A servo motor's rotor shaft, 50,000 a year. All positions are from the mounting face, positive into the motor.
- Output: 11 h6, ending at -30, for a 4 x 4 x 18 key, with an M4 thread 8 deep in the end.
- An optional oil seal sits between -3 and 1; its lip, near the middle, runs on a 14 mm diameter.
- Front bearing 15 x 32 x 9, from 3.8 to 12.8, pressed on from the output end.
- Two rotor yokes, 14 H6 bore and 12 long each, from 17 to 41, pressed on from the other end.
- Rear bearing 10 x 26 x 8, from 46 to 54, its inner ring to be clamped by the encoder hub behind it.
- Encoder hub: bore 6.000 to 6.009, free to turn for setting, ending its fit at 62.8. An M3 screw enters the shaft's end by 5 mm.
- Loads: 245 N across at -15, 98 N along, 1.78 N m, up to 5000 rpm.

Diameters fall away from an 18 mm shoulder in both directions, so each bearing and yoke slides on from its own end. The bar is C45, turned from both ends, with the keyway milled and the seats ground between centres. The chamfers of the two tapped holes serve as those centres, so that every seat shares one axis. In a plain 90° chamfer a 60° grinding centre would bear only on the thread's edge. So they are 60° countersinks, with mouths of 5 mm at the output and 3.6 mm at the hub, which reach the thread's full diameter 0.87 and 0.52 mm deep.

Bending governs. At the step from 11 to 14 mm the moment is 245 × 12.5 = 3060 N mm, or 23 MPa; a 0.8 mm fillet eases the notch.

The keyway is 2.5 deep, 3.98 wide and open to the tip. Its 20.6 mm length leaves the round end clear of a square-ended key.

Journals have k5 limits, a light press. The yoke seat, 14.021 to 14.029, grips by at least 0.010 mm. The 10 mm journal stops at 53.7, 0.3 short of the bearing's face, so the hub clamps the ring and not the shaft. The 6 mm stub is g6 and lets the hub turn.

The model, in build123d:

```python
"""Shaft."""

import math
from build123d import *

FRONT_BEARING, REAR_BEARING = (15, 32, 9), (10, 26, 8)
WASHER_H = 1.6
WASHER_Z = 2.1
SHIM_T = 0.1
FRONT_BEARING_Z, REAR_BEARING_Z = WASHER_Z + SHIM_T + WASHER_H, 46
REAR_BEARING_END = REAR_BEARING_Z + REAR_BEARING[2]
SHEETS = 48
SHEET_T = 0.5
STACK_Z = 17
STACK = SHEETS * SHEET_T
SHAFT_D, SHAFT_TIP, COLLAR_D, COLLAR_Z, JOURNAL_Z = 11, -30, 14, -2.5, 1  # shaft 11 h6
KEY_W = 4
KEYWAY_DEPTH = 2.5
KEYWAY_L = 20.6
KEYWAY_W = KEY_W - 0.02  # P9: the key sits tight
END_THREAD, END_THREAD_L, END_DRILL_L = 4, 8, 11
SHOULDER_Z, SHAFT_SHOULDER_D, YOKE_BORE, NECK_D = FRONT_BEARING_Z + FRONT_BEARING[2], 18, 14, 12.5
STUB_D, STUB_Z, SHAFT_END, HUB_THREAD_L, HUB_DRILL_L = 6, REAR_BEARING_END - 0.3, 62, 6.5, 9
BEARING_FIT, YOKE_FIT, SLIP = 0.005, 0.025, 0.01  # k5 journals; yokes pressed on, ground on ground; the hub turns on its stub, H6 on g6


def slope(height, angle=1):
    return height * math.tan(math.radians(angle))


def half_section(points):
    """An outline of (radius, z) points, to be revolved about Z; a third number rounds that corner."""
    with BuildSketch(Plane.XZ) as outline:
        Polygon(*[p[:2] for p in points], align=None)
        for r, z, radius in (p for p in points if len(p) == 3):
            fillet(outline.vertices().sort_by_distance((r, z))[0], radius)
    return outline.sketch


def slot_sketch(plane, centre, width, length, angle):
    """A U-shaped pocket whose round end lies about centre and which runs out along angle."""
    with BuildSketch(plane) as outline:
        with Locations(Location((*centre, 0), angle)):
            with Locations((length / 2, 0)):
                SlotCenterToCenter(length, width)
    return outline.sketch


SHAFT_STEPS = [  # diameter, from, to, chamfer at its outer end
    (SHAFT_D, SHAFT_TIP, COLLAR_Z, 0.4),
    (COLLAR_D, COLLAR_Z, JOURNAL_Z, 0.4),
    (FRONT_BEARING[0] + BEARING_FIT, JOURNAL_Z, SHOULDER_Z, 0.3),
    (SHAFT_SHOULDER_D, SHOULDER_Z, STACK_Z, 0.2),
    (YOKE_BORE + YOKE_FIT, STACK_Z, STACK_Z + STACK + 0.6, 0.5),
    (NECK_D, STACK_Z + STACK + 0.6, REAR_BEARING_Z, 0.2),
    (REAR_BEARING[0] + BEARING_FIT, REAR_BEARING_Z, STUB_Z, 0.4),
    (STUB_D - SLIP, STUB_Z, SHAFT_END, 0.4),
]
SHAFT_FILLET, END_CSK, HUB_CSK = 0.8, 5, 3.6


def shaft_outline():
    points = []
    for d, start, end, edge in SHAFT_STEPS:
        r = d / 2
        points += [(r - edge, start), (r, start + edge)] if start <= SHOULDER_Z else [(r, start)]
        points += [(r, end - edge), (r - edge, end)] if end >= STACK_Z else [(r, end)]
    return points


with BuildPart() as shaft:
    with BuildSketch(Plane.XZ) as outline:
        Polygon((0, SHAFT_TIP), *shaft_outline(), (0, SHAFT_END), align=None)
        fillet(outline.vertices().sort_by_distance((SHAFT_D / 2, COLLAR_Z))[0], SHAFT_FILLET)
    revolve(axis=Axis.Z)
    # keyway, open to the tip
    floor = Plane.XZ.offset(KEYWAY_DEPTH - SHAFT_D / 2)
    extrude(slot_sketch(floor, (0, SHAFT_TIP + KEYWAY_L - KEY_W / 2), KEYWAY_W, KEYWAY_L, -90), amount=-SHAFT_D, mode=Mode.SUBTRACT)
    # tapped ends, whose 60 degree countersinks are the centres for grinding
    for end, way, d, pitch, tapped, drilled, mouth in ((SHAFT_TIP, 1, END_THREAD, 0.7, END_THREAD_L, END_DRILL_L, END_CSK), (SHAFT_END, -1, 3, 0.5, HUB_THREAD_L, HUB_DRILL_L, HUB_CSK)):
        core = (d - pitch) / 2
        hole = [(0, 0), (mouth / 2, 0), (d / 2, slope((mouth - d) / 2, 60)), (d / 2, tapped), (core, tapped), (core, drilled), (0, drilled + slope(core, 31))]
        revolve(half_section([(r, end + way * z) for r, z in hole]), Axis.Z, mode=Mode.SUBTRACT)

result = shaft.part
```
